- Central base of a palm-sized camera quadcopter; 50,000 a year. Datum: centre of its underside, z up, front at −y, mm.
- Four 2.5 square steel tubes on the diagonals, axis z 3.7, inner ends 14 out, 1.0 hole underneath 5 from the end. They arrive wired, with plugs on.
- Clamp plate over them, underside z 4.95: seats 3.0 x 0.6 deep for 1.2 x 5 screws, 17.3 out and 3 either side of each tube.
- Circuit board, underside z 2.5, 1.2 screws at (±8, ±18). Its 8 x 2.2 connector at y 21.7 hangs to z −3.5; blades point forward 3.3.
- Battery, 25.6 x 41, top z −0.2, ends at y ±20.5; side flanges 1.1 wide, 0.9 thick, y −9 to 17. Slides in from the front; 10 to 15 N pulls it out.
- Cover: inner oval 40 x 49.6, with 0.25 beads hooking below. Its notches for the tubes are 2.9 wide at the top and open below.
- Landing: 10 N down, carried by feet 74 out.

The tubes arrive with plugs on, so closed sockets are out. I give each an open channel, 6.5 mm long, with a 0.95 mm peg for its hole. The channel's top stops 0.1 mm below the tube's, so the clamp squeezes the tube. Bosses of 2.8 mm beside it rise 0.5 mm into the clamp's seats and take its thrust in a landing.

ABS, injection moulded, holds size and has enough spring for the catch. The floor is 1.2 mm with 1 mm ribs between the channels, kept 0.3 mm under the board.

Below, four hooked lugs reach 0.9 mm under the battery's flanges, with flared mouths. Windows above them let the mould form the hooks, so it needs no slides. Two cheeks stop the battery at the rear. The catch is a tongue 9 x 14 mm cut from the floor, with a 1.3 mm tooth and a 60° holding face. Lifting it 1.1 mm strains it 1.5 x 1.2 x 1.1 / 12.5² = 1.3%. The release force is to be tested. The outer edge is bevelled for the cover's beads.

The model, in CadQuery:

```python
"""Hub."""

from math import atan2, radians, tan
import cadquery as cq

WALL = 1.0
PACK_WALL = 0.9
DRAFT = 1.0
PLAY = 0.2  # between moulded pieces that slide
ARM_PLAY = 0.04
LEAD_IN = 0.3
INSIDE_R = 0.25  # inside corners of mouldings
PILOT_D = 0.95
BOTH = (1, -1)
ARM_Z = 35.5
ARM_SIDE = 2.5
ARM_WALL = 0.3
ARM_START = 14.0  # from the centre
ARM_HOLE_AT = 5.0
WIRE_WAY = 1.8  # narrower than the bore of the arm, to keep the wires off its cut edge
HUB_Z = 31.8
CANOPY_A = 21.0
CANOPY_B = 25.8
NOTCH_W = ARM_SIDE + 2 * PLAY
HUB_GAP = -0.04  # the canopy grips the hub
HUB_FLOOR, HUB_BEVEL, HUB_RIM_H = 1.2, 0.7, 2.2
ARM_AXIS = ARM_Z - HUB_Z
ARM_ANGLES = (45, 135, 225, 315)
SOCKET_R, SOCKET_W, SOCKET_CORE = (ARM_START - WALL, 20.5), 4.7, (5.0, 2.2, 1.2)  # open channels for the arms
ARM_PEG = (0.95, ARM_WALL)  # stands in the arm's hole
CLAMP_Z = ARM_AXIS + ARM_SIDE / 2
CLAMP_GAP = 0.1
CLAMP_SCREW_R, CLAMP_SCREW_PITCH, CLAMP_SCREW_L = 17.3, 6.0, 5.0  # a screw on each side of an arm
CLAMP_BOSS_D, CLAMP_SPIGOT_H = 2.8, 0.6  # the bosses stand on into the clamp, and take its thrust
FILLER_R = 22.5  # closes the canopy's notch under the arm
FLIGHT_Z = 2.5
FLIGHT_BOSS_D = 2.8
FLIGHT_SCREWS = [(sx * 8.0, sy * 18.0) for sx in BOTH for sy in BOTH]
FLIGHT_POST_X, FLIGHT_POST_D = 16.0, 1.8
HUB_RIB_AT, HUB_RIB_H = 7.5, FLIGHT_Z - LEAD_IN
LUG_L, LUG_Y, LUG_T, LUG_PLAY = 5.4, 5.6, 1.2, 0.15  # the battery's rails
LUG_LEAD, LUG_RAMP, LUG_FLARE = 2.0, 0.7, 0.6  # the mouth of each lug: its length, and how far it opens down and aside
END_STOP, END_STOP_X = (2.0, 1.4, 2.6), 6.1  # two cheeks behind the battery
TONGUE_W, TONGUE_Y, TONGUE_SLIT, TONGUE_CORNER = 9.0, (-8.5, -22.5), 1.0, 2.2  # battery catch
CATCH_H, CATCH_HOLD, CATCH_LEAD = 1.3, 60, 40  # its tooth: depth, and the angles of holding face and lead-in; it lets go at about 12 N
CATCH_PRELOAD = 0.1  # the tooth stays sprung against the battery, and presses it on its stops
HEADER = (8.0, 2.2, 6.0)
HEADER_Y = 21.7
CONTACT_BLADE = (0.4, 3.3, 1.6)
BATTERY_W = 25.6
BATTERY_L = 41.0
RAIL_W = 1.1


def rim_oval(inset, z=0):
    return cq.Wire.makeEllipse(
        CANOPY_A - inset, CANOPY_B - inset, cq.Vector(0, 0, z), cq.Vector(0, 0, 1), cq.Vector(1, 0, 0)
    )


LUG_X = (BATTERY_W / 2 + PLAY, BATTERY_W / 2 + RAIL_W + LUG_PLAY)  # edge of the lip, and face of the wall
LUG_DROP = PLAY + PACK_WALL + 0.05  # the lips lie under the battery's flanges
LUG_PLACES = [(0, way * LUG_Y - LUG_L / 2) for way in BOTH]
CATCH_Y = -BATTERY_L / 2 + PLAY / tan(radians(CATCH_HOLD)) + CATCH_PRELOAD
SOCKET_H = CLAMP_Z - CLAMP_GAP
HEADER_WINDOW_Y = (HEADER_Y - HEADER[1] / 2 - CONTACT_BLADE[1] - PLAY, HEADER_Y + HEADER[1] / 2 + 0.05)


def lug_window_plan(z, grow=0):
    """Outline of a lug's window at height z, with all its sides moved out by grow."""
    left, wall = LUG_X[0] - 0.1 - grow, LUG_X[1] + grow
    front, back = -PLAY - grow, LUG_L + PLAY + grow
    shift = grow * tan(atan2(LUG_FLARE, LUG_LEAD) / 2)  # of the ends of the slanting side
    points = [
        (left, front),
        (wall + LUG_FLARE, front),
        (wall + LUG_FLARE, shift),
        (wall, LUG_LEAD + shift),
        (wall, back),
        (left, back),
    ]
    return cq.Wire.makePolygon([cq.Vector(x, y, z) for x, y in points], close=True)


def lug_windows():
    """The way of the battery's flanges through the lugs, with flared mouths, and the openings above through which the mould forms it."""
    height = LUG_DROP + LUG_T + HUB_FLOOR
    way = cq.Solid.makeLoft(
        [lug_window_plan(-LUG_DROP - LUG_T), lug_window_plan(HUB_FLOOR, height * tan(radians(DRAFT)))], True
    )
    side = (
        cq.Workplane("YZ")
        .polyline([
            (-LUG_L, HUB_FLOOR),
            (-LUG_L, -LUG_DROP - LUG_RAMP),
            (0, -LUG_DROP - LUG_RAMP),
            (LUG_LEAD, -LUG_DROP),
            (2 * LUG_L, -LUG_DROP),
            (2 * LUG_L, HUB_FLOOR),
        ])
        .close()
        .extrude(CANOPY_A)
    )
    window = cq.Workplane(obj=way).intersect(side)
    first, second = [window.translate((x, y, 0)) for x, y in LUG_PLACES]
    return first.union(second).mirror("YZ", union=True)


def socket_core():
    """Hollow under the socket of the arm that lies along x."""
    plan = cq.Sketch().rect(*SOCKET_CORE[:2]).vertices().fillet(0.5)
    return (
        cq.Workplane("XY", origin=(sum(SOCKET_R) / 2, 0, 0))
        .placeSketch(plan)
        .extrude(SOCKET_CORE[2], taper=2 * DRAFT)
    )


def hub_ribs():
    """A cross from socket to socket, and a square round the middle, whose front side backs the root of the tongue."""
    plane = cq.Workplane("XY", origin=(0, 0, HUB_BEVEL))
    height = HUB_RIB_H - HUB_BEVEL
    ribs = (
        plane.rect(2 * HUB_RIB_AT + WALL, 2 * HUB_RIB_AT + WALL)
        .rect(2 * HUB_RIB_AT - WALL, 2 * HUB_RIB_AT - WALL)
        .extrude(height)
    )
    bar = cq.Workplane("XY", origin=(0, 0, HUB_BEVEL)).rect(2 * ARM_START, WALL).extrude(height)
    for angle in ARM_ANGLES[:2]:
        ribs = ribs.union(bar.rotate((0, 0, 0), (0, 0, 1), angle))
    return ribs


def clamp_screws():
    """Both screws of the arm that lies along x."""
    return [(CLAMP_SCREW_R, side * CLAMP_SCREW_PITCH / 2) for side in BOTH]


def hub_socket():
    """Open channel for an arm, with a peg, a shoulder that is notched for the wires, and a boss on each side."""
    half, floor = (ARM_SIDE + ARM_PLAY) / 2, ARM_AXIS - ARM_SIDE / 2
    plan = cq.Sketch().rect(SOCKET_R[1] - SOCKET_R[0], SOCKET_W).vertices().fillet(0.4)
    socket = (
        cq.Workplane("XY", origin=(sum(SOCKET_R) / 2, 0, HUB_BEVEL))
        .placeSketch(plan)
        .extrude(SOCKET_H - HUB_BEVEL, taper=DRAFT)
    )
    boss = cq.Workplane(
        obj=cq.Solid.makeCone(CLAMP_BOSS_D / 2 + 0.07, CLAMP_BOSS_D / 2, SOCKET_H + CLAMP_SPIGOT_H - HUB_BEVEL)
    )
    for x, y in clamp_screws():
        socket = socket.union(boss.translate((x, y, HUB_BEVEL)))
    socket = socket.edges(">Z").chamfer(0.15)
    filler = cq.Workplane("XY", origin=(SOCKET_R[1] - WALL, 0, 0)).box(
        FILLER_R - SOCKET_R[1] + WALL, NOTCH_W - PLAY, HUB_RIM_H, centered=(False, True, False)
    )
    flank = [(half, floor), (half + 0.03, SOCKET_H - LEAD_IN), (half + LEAD_IN, SOCKET_H)]
    channel = (
        cq.Workplane("YZ", origin=(ARM_START, 0, 0))
        .polyline(flank + [(-y, z) for y, z in flank[::-1]])
        .close()
        .extrude(SOCKET_R[1] - ARM_START)
    )
    wire_way = cq.Workplane("XY", origin=(ARM_START, 0, ARM_AXIS - WIRE_WAY / 2)).box(
        4 * WALL, WIRE_WAY, ARM_SIDE, centered=(True, True, False)
    )
    peg = cq.Workplane(obj=cq.Solid.makeCone(ARM_PEG[0] / 2, ARM_PEG[0] / 2 - 0.05, ARM_PEG[1]))
    pilots = (
        cq.Workplane("XY", origin=(0, 0, HUB_FLOOR))
        .pushPoints(clamp_screws())
        .circle(PILOT_D / 2)
        .extrude(CLAMP_SCREW_L)
    )
    return (
        socket.union(filler)
        .cut(channel)
        .cut(wire_way)
        .union(peg.translate((ARM_START + ARM_HOLE_AT, 0, floor)))
        .cut(pilots)
    )


def tongue_plan(grow=0):
    length = TONGUE_Y[0] - TONGUE_Y[1] + grow
    return (
        cq.Sketch()
        .push([(0, TONGUE_Y[0] - length / 2)])
        .rect(TONGUE_W + 2 * grow, length)
        .reset()
        .vertices("<Y")
        .fillet(TONGUE_CORNER + grow)
        .reset()
    )


def catch_tooth():
    crest = CATCH_Y - CATCH_H / tan(radians(CATCH_HOLD))
    nose = CATCH_H - (crest - 0.1 - TONGUE_Y[1]) * tan(radians(CATCH_LEAD))
    return (
        cq.Workplane("YZ")
        .polyline([
            (TONGUE_Y[1], 0),
            (TONGUE_Y[1], -nose),
            (crest - 0.1, -CATCH_H),
            (crest, -CATCH_H),
            (CATCH_Y, 0),
        ])
        .close()
        .extrude(TONGUE_W / 2 - TONGUE_CORNER, both=True)
    )


def make_hub():
    """Ribbed floor with four arm channels and the board's bosses on top, and the battery's rails, stops and catch below."""
    edge = WALL + HUB_GAP
    tray = cq.Solid.makeLoft(
        [rim_oval(edge + HUB_BEVEL), rim_oval(edge, HUB_BEVEL), rim_oval(edge + 0.15, HUB_RIM_H)], True
    )
    hollow = cq.Solid.makeLoft(
        [rim_oval(edge + WALL + 0.25, HUB_FLOOR), rim_oval(edge + WALL + 0.2, HUB_RIM_H)], True
    )
    hub = cq.Workplane(obj=tray).cut(cq.Workplane(obj=hollow))
    hub = hub.edges(
        cq.selectors.BoxSelector(
            (-CANOPY_A, -CANOPY_B, HUB_FLOOR - 0.05), (CANOPY_A, CANOPY_B, HUB_FLOOR + 0.05)
        )
    ).fillet(INSIDE_R)

    socket, core = hub_socket(), socket_core()
    for angle in ARM_ANGLES:
        hub = hub.union(socket.rotate((0, 0, 0), (0, 0, 1), angle))
    hub = hub.union(hub_ribs())
    for angle in ARM_ANGLES:
        hub = hub.cut(core.rotate((0, 0, 0), (0, 0, 1), angle))

    hub = hub.union(cq.Workplane().pushPoints(FLIGHT_SCREWS).circle(FLIGHT_BOSS_D / 2).extrude(FLIGHT_Z))
    hub = hub.cut(cq.Workplane().pushPoints(FLIGHT_SCREWS).circle(PILOT_D / 2).extrude(FLIGHT_Z))
    posts = [(side * FLIGHT_POST_X, 0) for side in BOTH]
    hub = hub.union(cq.Workplane().pushPoints(posts).circle(FLIGHT_POST_D / 2).extrude(FLIGHT_Z))

    lugs = (
        cq.Workplane()
        .rarray(sum(LUG_X) + LUG_T, 2 * LUG_Y, 2, 2)
        .rect(LUG_X[1] - LUG_X[0] + LUG_T, LUG_L)
        .extrude(-(LUG_DROP + LUG_T))
    )
    hub = hub.union(lugs).cut(lug_windows())
    stops = (
        cq.Workplane()
        .pushPoints([(side * END_STOP_X, BATTERY_L / 2 + END_STOP[1] / 2) for side in BOTH])
        .rect(*END_STOP[:2])
        .extrude(-END_STOP[2])
    )
    hub = hub.union(stops)

    tongue = cq.Workplane().placeSketch(tongue_plan()).extrude(HUB_RIM_H)
    slit = cq.Workplane().placeSketch(tongue_plan(TONGUE_SLIT)).extrude(HUB_RIM_H).cut(tongue)
    header_window = cq.Workplane("XY", origin=(0, HEADER_WINDOW_Y[0], 0)).box(
        HEADER[0] + PLAY, HEADER_WINDOW_Y[1] - HEADER_WINDOW_Y[0], HUB_RIM_H, centered=(True, False, False)
    )
    return hub.cut(slit).cut(header_window).union(catch_tooth())


result = make_hub()
```
